Wires climb through the hollow first axis of a robot and twist with it by ±170°. Below the twist they have to be held still, and this part does that.

Datum: first axis at the mounting face, z up, mm.

- Fixing place: a lug facing down at z 14, with two M3 threads at x -74, y ±6.
- Two bundles, about 9 and 10 thick, one for power and one for signals; hold them apart, one on each side of the axis, at about z 44, with cable ties.
- A lid lies below z 7.
- Bundles may pull with 10 N.
- Ties must not slip off upward; under them the bundles are wrapped in cloth tape, which keeps them off the steel.
- Fitted from below through a Ø178 opening.
- Quantity: 300 a year.

The lug is 74 mm from the place where the wires must be held, so this is a cantilever with a post at its end. One strip of DC01 does both, laser cut, bent once and zinc plated.

The sheet is 3 mm thick and the arm 16 mm wide. A 10 N pull at the post bends the arm by 10 × 72.5³ / (3 × 210,000 × 36) = 0.17 mm, which is little beside the wires' own play.

The post stands on the axis and reaches z 53. One bundle is tied to each face, so the steel itself keeps power and signals apart. Its last 3 mm widen from 16 to 22 mm, and this head stops the ties from sliding off. The foot is also 22 mm wide, to give the two M3 screws enough edge, and its underside stays 4 mm above the lid's space.

The model, in CadQuery:

```python
"""Base tie bracket.

The origin is on the foot's underside, midway between the two screws: x -74, y 0, z 11 from the brief's datum. The axes point the same ways.
"""

import cadquery as cq

CLEAR = {3: 3.4, 4: 4.5, 5: 5.5, 6: 6.6}

TIE_PITCH = 12  # the two M3 of every tie bracket
TIE_HOLES = [(0, TIE_PITCH / 2), (0, -TIE_PITCH / 2)]
FLOOR_LUG_R = 74
FOOT_BACK, FOOT_W, HEAD_L = 5, 22, 3
t, reach, height, wide, head = 3, FLOOR_LUG_R - 1.5, 42, 16, 22  # the bend's radius is the thickness

strip = (
    cq.Workplane("XZ")
    .moveTo(-FOOT_BACK, 0)
    .lineTo(reach - t, 0)
    .tangentArcPoint((reach + t, 2 * t), relative=False)
    .lineTo(reach + t, height)
    .lineTo(reach, height)
    .lineTo(reach, 2 * t)
    .tangentArcPoint((reach - t, t), relative=False)
    .lineTo(-FOOT_BACK, t)
    .close()
    .extrude(wide / 2, both=True)
)
foot = cq.Workplane("XY").box(2 * FOOT_BACK, FOOT_W, t, centered=(True, True, False))
leg_head = cq.Workplane("XY", origin=(reach, 0, height - HEAD_L)).box(t, head, HEAD_L, centered=(False, True, False))
holes = cq.Workplane("XY").pushPoints(TIE_HOLES).circle(CLEAR[3] / 2).extrude(t)

result = strip.union(foot).union(leg_head).cut(holes)
```
